A chip thermistor on a battery's sensing circuit is to be sealed in liquid resin, and something has to keep that resin in place until it cures. Measure from the centre of the copper land that carries the chip, x toward the busbar.

- The land is 13 mm along x and 18 mm across; stay on it.
- The chip is centred at x = -3.2 mm, 1.25 mm along x, 2 mm across and 0.6 mm high. It must end up covered.
- A metal tab 10 mm wide and 0.2 mm thick lies on the land from x = -1 mm and runs out toward the busbar. It is already soldered when this part is fitted.
- Glued down; flame-retardant, -20 to 60 °C.
- 200,000 a year.

What's wanted is a dam with a way out for the tab. I make it a plain rectangular frame, 12 × 17 mm outside, which leaves 0.5 mm of land all round. The wall is 1.5 mm thick, so the pool inside measures 9 × 14 mm and holds the chip and the tab's foot. At 1 mm high, a level fill covers the chip by 0.4 mm.

On the busbar side the underside has a notch 10.6 mm wide and 0.3 mm high. It clears the tab by 0.3 mm a side and 0.1 mm above, little enough to hold back a thick resin. The bridge over it is still 0.7 mm thick.

At 200,000 a year injection moulding pays, and the shape draws straight off a flat parting at the underside. PBT-GF30 V0 gives the flame rating and stiffness in so thin a frame. The corners are rounded to 1.5 mm.

The part in build123d (millimetres):

```python
"""Sensor frame. x counts from the middle of the circuit's trunk, the strip that the land branches off; the land's centre is at x = 28, its top at z = 0."""

from build123d import *

TERMINALS = 123
BAR_IN = 22  # from a cell's terminal to the busbar's edge that faces the circuit's trunk
BAR_EDGE = TERMINALS / 2 - BAR_IN
LAND_Y = 28
TAB_W = 10
TAB_T = 0.2
TAB_TO = BAR_EDGE + 6
PLATE_T = 1
FRAME_L, FRAME_W, FRAME_WALL, POT_R = 17, 12, 1.5, 1.5
FRAME_NOTCH = TAB_W + 0.6  # the frame bridges the tab
POCKET_PLAY = 0.1


def patch(x0, x1, y0, y1, r=0):
    """A rectangle between two x and two y, with corners of radius r."""
    with BuildSketch(mode=Mode.PRIVATE) as s:
        with Locations(((x0 + x1) / 2, (y0 + y1) / 2)):
            Rectangle(abs(x1 - x0), abs(y1 - y0))
        if r:
            fillet(s.vertices(), r)
    return s.sketch


with BuildPart() as p:
    with BuildSketch(), Locations((LAND_Y, 0)):
        RectangleRounded(FRAME_W, FRAME_L, POT_R)
        RectangleRounded(FRAME_W - 2 * FRAME_WALL, FRAME_L - 2 * FRAME_WALL, POT_R, mode=Mode.SUBTRACT)
    extrude(amount=PLATE_T)
    extrude(patch(LAND_Y, TAB_TO, -FRAME_NOTCH / 2, FRAME_NOTCH / 2), TAB_T + POCKET_PLAY, mode=Mode.SUBTRACT)

result = p.part
```
